Each pump rotor has three rollers, so we need 6,000 of these axles a year. An axle holds one roller between two 3 mm steel plates whose inner faces are 22 mm apart. The plates' holes are reamed to 5.965 mm, and the axle must not turn or creep in them.

The roller turns on two ball bearings, 6 mm bore and 5 wide, sunk in its ends; their inner rings are 10.8 mm apart. A 0.5 mm spacer lies between each bearing and its plate. The rings must not be clamped so that the bearings bind. A squeezed tube pushes the roller sideways with up to 150 N. The head is washed.

A press fit holds the axle without screws or clips. It is turned from 303 bar to 5.99 mm, which is 0.025 mm over the plates' holes and still slides into the bearings.

A collar in the middle, 8 mm across and 10.7 long, keeps the inner rings apart. The bearings sit in the roller with 10.8 mm between these rings, so with the spacers they take up 10.8 + 2 x 5 + 2 x 0.5 = 21.8 mm between plates 22 apart: 0.2 mm remains and nothing binds. With the axle pressed in centrally, the collar stops the roller first and leaves it 10.8 - 10.7 = 0.1 mm of float.

The axle is 29.6 mm long. Each end stands 0.8 mm beyond its plate, and that length is tapered to lead it into the hole.

Bending is small. Half the push acts 4.6 mm from the plate's middle: 75 x 4.6 / 21.1 = 16 MPa. The bearing's bore sets the diameter, not strength.

CAD program (build123d, mm):

```python
"""Roller axle."""

from build123d import *

ROLLER_BEARING = (6, 15, 5, 8.9)
ROLLER_L = 21
ROLLER_SEAT = (14.99, 5.1)
SHIM = 0.5
AXLE_COLLAR = 8
CHEEK_T = 3
CHEEK_Z = ROLLER_L / 2 + SHIM
LEAD_IN = 0.8
AXLE_R, AXLE_END, AXLE_STEP = ROLLER_BEARING[0] / 2 - 0.005, CHEEK_Z + CHEEK_T + LEAD_IN, ROLLER_L / 2 - ROLLER_SEAT[1] - 0.05
AXLE_PROFILE = [(AXLE_R - 0.3, AXLE_END), (AXLE_R, AXLE_END - LEAD_IN), (AXLE_R, AXLE_STEP), (AXLE_COLLAR / 2, AXLE_STEP)]
profile = [(0, AXLE_END), *AXLE_PROFILE, *[(r, -z) for r, z in AXLE_PROFILE[::-1]], (0, -AXLE_END)]

with BuildPart() as piece:
    with BuildSketch(Plane.XZ):
        Polygon(*profile, align=None)
    revolve()

result = piece.part
```
